- Hangs a camera shelf from a turning table whose axis is horizontal. Datum: that axis and the table's face.
- Table: 60 mm across, four M5 threads on a 25 mm square, two 3 mm dowels at x ±24, 2.5 mm proud.
- Shelf: a 57 mm wide plate, top face 62 mm below the axis. M3 screws come up through it at x ±20, 4 mm from the table's face; 3 mm dowels at x ±11, 3.5 mm from it, stand 4.3 mm proud.
- Shelf rib, on the front: 10 mm wide, from the shelf to 10.5 mm below the axis. One M5 screw, 25 mm below the axis, reaches 6 mm past the front face and must not touch the table.
- Load: a 2.5 kg camera 136 mm in front of the table, at any roll angle: 3.3 N m.
- Production: 60 a year.

The rib's screw reaches 6 mm in, so a 7 mm plate takes its thread and keeps the tip 1 mm off the table. The same 7 mm sinks the four M5 heads fully. They are countersunk, and their edges come no nearer than 6.8 mm to the centre line, so the 10 mm rib passes between them.

Bending is mild: across two of the countersunk holes, the weakest section, it is at most 3300 / ((57 − 2 × 11.3) × 7² / 6) = 12 MPa, even if the rib did nothing. Aluminium 6061 is enough, and it is light, which matters on a part that the motor lifts. It is milled from plate.

The upper end is a half circle of 28.5 mm radius about the axis, so it stays inside the table's rim as it turns. The lower end is square and carries M3 threads 7 mm deep and two dowel holes in its edge. Two 3.02 mm holes in the back slide over the table's dowels.

The model, in CadQuery:

```python
"""Hanger. Drawn lying on its back about the roll axis, with its foot toward +y."""

import math
import cadquery as cq

PITCH = {2: 0.4, 2.5: 0.45, 3: 0.5, 4: 0.7, 5: 0.8, 6: 1.0}
CLEAR = {2: 2.4, 2.5: 2.9, 3: 3.4, 4: 4.5, 5: 5.5, 6: 6.6}
SINK = 2.24  # countersunk head over thread, ISO 10642
EDGE = 0.5  # chamfer on plates
LEAD_IN = 0.3  # chamfer on the dowel holes' mouths
DOWEL = 3
TABLE_HOLES = [(x * 12.5, y * 12.5) for x in (-1, 1) for y in (-1, 1)]
TABLE_DOWELS = [(-24, 0), (24, 0)]
FRAME_W = 57
HANGER_T = 7
EDGE_TAP = 7
EDGE_SCREWS_X, EDGE_DOWELS_X = (-20, 20), (-11, 11)
EDGE_DOWEL_HOLE = (DOWEL + 0.02, 5.5)
SHELF_DROP = 62
SHELF_EDGE_SCREW = 4
SHELF_RIB_SCREW = 37  # above the shelf's top face


def turned(*profile):
    """A solid of revolution about z from (diameter, z) corners."""
    return (
        cq.Workplane("XZ")
        .polyline([(d / 2, z) for d, z in profile])
        .close()
        .revolve(360, (0, 0, 0), (0, 1, 0))
    )


def drilled(d, depth, mouth):
    """A hole down from z = 0 with a 140 degree point, and a 90 degree mouth of that diameter."""
    tip = -depth - d / 2 * math.tan(math.radians(20))
    return turned((0, 0), (mouth, 0), (d, (d - mouth) / 2), (d, -depth), (0, tip))


def tapped(size, depth):
    """A blind thread down from z = 0; the core hole runs two pitches further."""
    core, end = size - PITCH[size], depth + 2 * PITCH[size]
    tip = -end - core / 2 * math.tan(math.radians(20))
    return turned((0, 0), (size, 0), (size, -depth), (core, -depth), (core, -end), (0, tip))


def placed(tool, plane, points):
    """Copies of a tool at points of a plane, its z axis along the plane's normal."""
    return (
        cq.Workplane(plane)
        .pushPoints(points)
        .eachpoint(lambda loc: tool.val().moved(loc), useLocalCoordinates=True)
    )


DOWEL_HOLE = (DOWEL + 0.02, 4)

UNDERSIDE = cq.Plane(origin=(0, 0, 0), xDir=(1, 0, 0), normal=(0, 0, -1))
FOOT = cq.Plane(origin=(0, SHELF_DROP, 0), xDir=(-1, 0, 0), normal=(0, 1, 0))

# A bar with a round end about the origin and a square one at y = SHELF_DROP, both rims chamfered
hanger = (
    cq.Workplane("XY")
    .moveTo(-FRAME_W / 2, SHELF_DROP)
    .lineTo(-FRAME_W / 2, 0)
    .threePointArc((0, -FRAME_W / 2), (FRAME_W / 2, 0))
    .lineTo(FRAME_W / 2, SHELF_DROP)
    .close()
    .extrude(HANGER_T)
    .faces("|Z")
    .edges()
    .chamfer(EDGE)
)

# Four countersunk holes from above and two dowel holes from below
hanger = (
    hanger.faces(">Z")
    .workplane(origin=(0, 0, 0))
    .pushPoints(TABLE_HOLES)
    .cskHole(CLEAR[5], SINK * 5 + 0.1, 90)
)
hanger = hanger.cut(placed(drilled(*DOWEL_HOLE, DOWEL + 2 * LEAD_IN), UNDERSIDE, TABLE_DOWELS))

hanger = (
    hanger.faces(">Z")
    .workplane(origin=(0, 0, 0))
    .pushPoints([(0, SHELF_DROP - SHELF_RIB_SCREW)])
    .hole(5)
)

# Screws and dowels in the foot's edge
hanger = hanger.cut(
    placed(tapped(3, EDGE_TAP), FOOT, [(x, SHELF_EDGE_SCREW) for x in EDGE_SCREWS_X])
)
hanger = hanger.cut(
    placed(
        drilled(*EDGE_DOWEL_HOLE, DOWEL + 2 * LEAD_IN),
        FOOT,
        [(x, HANGER_T / 2) for x in EDGE_DOWELS_X],
    )
)

result = hanger
```
